This part carries and turns one wheel of a 330 kg field robot. Positions run outward from the drive's mounting face.

- Reducer output: internal involute spline, module 1, 26 teeth, 25 degrees, from 3 to 34 mm.
- Two angular contact bearings, bore 30, at 47 to 63 and 81 to 97 mm, back to back with a spacer between, preloaded from inboard by an M30 x 1.5 locknut 10.7 mm long.
- Lip seal for a 40 mm shaft, at 98 to 105 mm.
- Wheel: seat at 118 mm, pilot 56, four knurled M12 studs on a 100 mm circle.

Eight M6 screws on an 88 mm circle hold the reducer. They go in from the wheel side after this part is fitted. Peak torque is 240 Nm. The tyre, 254 mm in radius, adds 810 N of side force. Mud and water reach the wheel end. The yearly need is 120.

Torque enters at a small spline and leaves at a wide wheel flange, so one piece turned from 42CrMo4 bar avoids a joint between them. At 120 a year the chips cost less effort than a forging die would.

- **Neck:** 23.4 mm, just under the spline's 23.5 mm root, so that the hob runs out freely. It is the weakest section in torsion: 16 × 240,000 / (π × 23.4³) = 95 MPa.
- **Journals:** ground to 30.01 mm for a light press fit. The side force gives 810 N × 0.254 m = 206 Nm, or 78 MPa in bending at the outer bearing.
- **Shoulder:** the 40 mm land stops the outer bearing at 97 mm and is also the seal's track.
- **Flange:** 128 x 10 mm. Besides the four stud holes it has eight 12 mm holes, through which the reducer's screws and their driver pass. About 7 mm of metal remains between neighbouring holes.

The part in FreeCAD (millimetres):

```python
"""Axle."""

import math
import FreeCAD as App
import Part
from FreeCAD import Vector

SIDES = (-1, 1)  # left, right


def polar(radius, angle):
    return Vector(radius * math.cos(math.radians(angle)), radius * math.sin(math.radians(angle)), 0)


def circle_of(diameter, count, start=0):
    return [polar(diameter / 2, start + 360 * k / count) for k in range(count)]


TRACK = 700
WHEEL_OFFSET = 28
WHEEL_PILOT = 56
WHEEL_STUDS = circle_of(100, 4, 45)  # PCD 100, M12 x 1.5
RAIL = 40
RAIL_Y = 230
PLATE_T = 10
PLATE_Y = RAIL_Y + RAIL / 2 + PLATE_T
Z_WHEEL = TRACK / 2 + WHEEL_OFFSET - PLATE_Y
AXLE_BEARING, AXLE_BEARING_Z = (30, 62, 16), (47, 81)  # 7206 B, back to back: their load centres lie 72 apart
SHAFT_SEAL = (40, 55, 7)
JOURNAL_FIT = 0.01
AXLE_NECK_D = 23.4
AXLE_FLANGE_D = 128
AXLE_FLANGE_T = 10
STUD_HOLE = 12.5
SPLINE, SPLINE_D, SPLINE_Z = (1, 26, 25), (23.5, 28), (4, 24)  # module, teeth, flank angle; root, tip
AXLE_THREAD_Z, AXLE_RELIEF = (35, 46), (27.6, 49)  # M30 x 1.5
DRIVER_HOLE = 12
GEAR_SCREWS = circle_of(88, 8, 22.5)


def holes(diameter, spots, depth, z):
    return [Part.makeCylinder(diameter / 2, depth, spot + Vector(0, 0, z)) for spot in spots]


def shaft(z, *lands):
    """A stepped shaft that starts at z; each land is (diameter, the z at which it ends, chamfer at its start, at its end)."""
    points = [Vector(0, 0, z)]
    for d, end, low, high in lands:
        r = d / 2
        if low:
            points.append(Vector(0, r - low, z))
        points += [Vector(0, r, z + low), Vector(0, r, end - high)]
        if high:
            points.append(Vector(0, r - high, end))
        z = end
    points += [Vector(0, 0, z), points[0]]
    # the section stands on +Y, so that the seam runs between two teeth of the spline
    return Part.Face(Part.makePolygon(points)).revolve(Vector(0, 0, 0), Vector(0, 0, 1), 360)


def spline(root, tip):
    """The section of the axle's spline, with involute flanks."""
    module, teeth, angle = SPLINE
    pressure = lambda d: math.acos(module * teeth * math.cos(math.radians(angle)) / d)
    involute = lambda d: math.tan(pressure(d)) - pressure(d)
    half = lambda d: math.degrees(math.pi / 2 / teeth + involute(module * teeth) - involute(d))
    right, left = [[polar(d / 2, side * half(d)) for d in (module * (teeth - 2), module * teeth, tip)] for side in SIDES]
    foot = math.degrees(math.asin(left[0].y / (root / 2)))
    pitch = 360 / teeth
    tooth = [
        Part.LineSegment(polar(root / 2, -foot), right[0]).toShape(),
        Part.Arc(*right).toShape(),
        Part.LineSegment(right[2], left[2]).toShape(),
        Part.Arc(*left[::-1]).toShape(),
        Part.LineSegment(left[0], polar(root / 2, foot)).toShape(),
        Part.Arc(polar(root / 2, foot), polar(root / 2, pitch / 2), polar(root / 2, pitch - foot)).toShape(),
    ]
    edges = [edge.rotated(Vector(0, 0, 0), Vector(0, 0, 1), k * pitch) for k in range(teeth) for edge in tooth]
    return Part.Face(Part.Wire(edges))


seat, flange_z = AXLE_BEARING[0], Z_WHEEL - AXLE_FLANGE_T
axle = shaft(
    SPLINE_Z[0],
    (SPLINE_D[1], SPLINE_Z[1], 1, 0),  # the neck is plunged square
    (AXLE_NECK_D, AXLE_THREAD_Z[0], 0, 0),
    (seat, AXLE_THREAD_Z[1], 1, 1),
    (*AXLE_RELIEF, 0, 0),
    (seat + JOURNAL_FIT, AXLE_BEARING_Z[1] + AXLE_BEARING[2], 1, 0),
    (SHAFT_SEAL[0], flange_z, 1, 0),
    (AXLE_FLANGE_D, Z_WHEEL, 1, 1),
    (WHEEL_PILOT, Z_WHEEL + 10, 0, 1),
)
axle = axle.cut(holes(STUD_HOLE, WHEEL_STUDS, AXLE_FLANGE_T, flange_z))
axle = axle.cut(holes(DRIVER_HOLE, GEAR_SCREWS, AXLE_FLANGE_T, flange_z))  # ways for the reducer's screws and their driver
teeth = spline(SPLINE_D[0], SPLINE_D[1] + 0.2).extrude(Vector(0, 0, SPLINE_Z[1]))
axle = axle.cut(Part.makeCylinder(seat / 2, SPLINE_Z[1]).cut(teeth))  # the hob runs out in the neck

result = axle
Part.show(result)
```
